- A laboratory shaker of 21.8 kg stands on eight of these. They must keep it in its place on a smooth bench while it runs.
- Datum: the bench, on the foot's own axis.
- The machine's underside is 13 mm up. It has an M6 thread there, 9 mm long and open at the top.
- A drain hole in the underside comes within 23.9 mm of the axis. Leave it clear.
- Load on each foot: 21.8 x 9.81 / 8 = 27 N down, and 148 / 8 = 19 N sideways, which turns 42 times a second. That pull acts about 0.23 m up, so it also tilts the machine, with 148 x 0.23 = 34 N m. The feet stand in two rows 192 mm apart, four to a row, 86 mm from one to the next. A corner foot gets the most: 34 x 0.096 / (8 x 0.096²) = 44 N from tilting sideways and 34 x 0.129 / (4 x (0.129² + 0.043²)) = 59 N from tilting lengthways. As the pull turns, they add up to √(44² + 59²) = 74 N, up and down in turn.
- Spilt water, detergent and 70% ethanol; 4 to 40 °C.
- 16,000 a year.

At top speed, tilting lifts a corner foot with 74 - 27 = 47 N, so weight alone cannot hold it. So the foot is a suction cup. Its hollow is 41 mm across and 4 mm deep. Over 1,320 mm², 36 kPa of vacuum holds those 47 N; this is to be tested.

The cup is 45 mm across, which leaves 1.4 mm to the drain hole's edge. It thins to a 1 mm edge with a flat ring 2 mm wide, so that it can follow the bench and seal.

I mould it in NBR, which stands water and detergent and an occasional wipe with ethanol, round the head of an M6 x 10 hexagon screw. The head's flats stop it from spinning in the rubber when the foot is screwed in. The screw reaches 8 mm into the 9 mm thread. Between its head and the machine lie 2 mm of rubber, so steel does not bear on the underside.

The model, in CadQuery:

```python
"""Foot. A suction cup, moulded round the head of its stud."""

import math

import cadquery as cq

BASE_Z = 13
FOOT_D = 45
FOOT_STUD_Z, FOOT_STUD_L = BASE_Z - 2, 10

CUP_R, CUP_H = FOOT_D / 2 - 2, 4
CUP_SPHERE_R = (CUP_R**2 + CUP_H**2) / (2 * CUP_H)


def make_bolt(length):
    """ISO 4017 M6."""
    head = cq.Workplane("XY").polygon(6, 10 / math.cos(math.pi / 6)).extrude(-4)
    shank = cq.Workplane("XY").circle(3).extrude(length).faces(">Z").chamfer(0.6)
    return head.union(shank)


foot = (
    cq.Workplane("XZ")
    .moveTo(0, CUP_H)
    .radiusArc((CUP_R, 0), CUP_SPHERE_R)
    .lineTo(FOOT_D / 2, 0)
    .lineTo(FOOT_D / 2, 1)
    .radiusArc((8, 10.5), -28)
    .lineTo(8, BASE_Z)
    .lineTo(0, BASE_Z)
    .close()
    .revolve(360, (0, 0), (0, 1))
    .cut(make_bolt(FOOT_STUD_L).translate((0, 0, FOOT_STUD_Z)))
)

result = foot
```
